Technicians reach the shoulder screws of a robot arm through a round opening in the upper arm. This part closes it.
- Datum: the flat face round the opening, 149 mm in outside diameter.
- Opening: 100 mm bore, with a 0.5 chamfer at its edge.
- Two M4 threads, 8 deep, 58 mm either side of the centre.
- Splashing coolant must stay out, IP54, also after the part has been off many times.
- Paint and dried coolant will make it stick; it must come off with a screwdriver and a hex key.
- The arm gets bumped on machine doors, so nothing should catch.
- One per machine, 120 machines a year.

Everything is round except two holes, so it is turned from 6061-T6 bar, drilled and powder coated. The spigot and its groove are masked: a coat of 0.06 to 0.1 mm a side would add 0.12 to 0.2 mm to the spigot's diameter, and it would no longer enter the bore.

A 6 mm deep spigot enters the bore with 0.1 mm of play on diameter. Its groove, 2.7 wide and 1.45 deep, holds an O-ring of 2 mm cord, squeezed by a quarter against the bore. Sealing on the bore means that the two screws only hold the cap and needn't press a gasket evenly.

The disc is 146 across and 9 high, just inside the arm's face, with a 4 mm rounded edge. The screw heads sink into counterbores that leave 3.5 mm of metal beneath them. Behind, it is hollowed to a 3 mm top to save weight.

Under the rim runs a groove 1.2 wide and 2.5 deep. A screwdriver blade fits there and levers the stuck cap off.

CAD program (CadQuery, mm):

```python
"""Shoulder cap."""

import cadquery as cq

LEAD = 0.5  # lead-in chamfer
CLEAR = {2.5: 2.9, 3: 3.4, 4: 4.5, 5: 5.5, 6: 6.6, 8: 9, 10: 11, 12: 13.5}
COUNTERBORE = {3: 6, 4: 8, 5: 9.5, 6: 11}
PRY_GROOVE = (2.5, 1.2)  # depth and width of the seam under a cap's rim, which takes a screwdriver's blade
SEAL_GROOVE = (2.7, 1.5)
CAP_SPIGOT = 6

r, height, opening, screw, screw_r = 73, 9, 50, 4, 58

spigot, groove = opening - 0.05, opening - SEAL_GROOVE[1]
far, near = -(CAP_SPIGOT + SEAL_GROOVE[0]) / 2, -(CAP_SPIGOT - SEAL_GROOVE[0]) / 2
cap_edge = min(4, r - screw_r - COUNTERBORE[screw] / 2)

CAP_GRIP = 3.5  # metal under a cap screw's head

result = (
    cq.Workplane("XZ")
    .moveTo(0, height - 3)
    .lineTo(opening - 4, height - 3)
    .lineTo(opening - 4, -CAP_SPIGOT)
    .lineTo(spigot - LEAD, -CAP_SPIGOT)
    .lineTo(spigot, -CAP_SPIGOT + LEAD)
    .lineTo(spigot, far)
    .lineTo(groove, far)
    .lineTo(groove, near)
    .lineTo(spigot, near)
    .lineTo(spigot, 0)
    .lineTo(r - PRY_GROOVE[0], 0)
    .lineTo(r - PRY_GROOVE[0], PRY_GROOVE[1])
    .lineTo(r, PRY_GROOVE[1])
    .lineTo(r, height - cap_edge)
    .tangentArcPoint((r - cap_edge, height), relative=False)
    .lineTo(0, height)
    .close()
    .revolve(360, (0, 0), (0, 1))
    .copyWorkplane(cq.Workplane("XY", origin=(0, 0, height)))
    .pushPoints([(0, screw_r), (0, -screw_r)])
    .cboreHole(CLEAR[screw], COUNTERBORE[screw], height - CAP_GRIP)
)
```
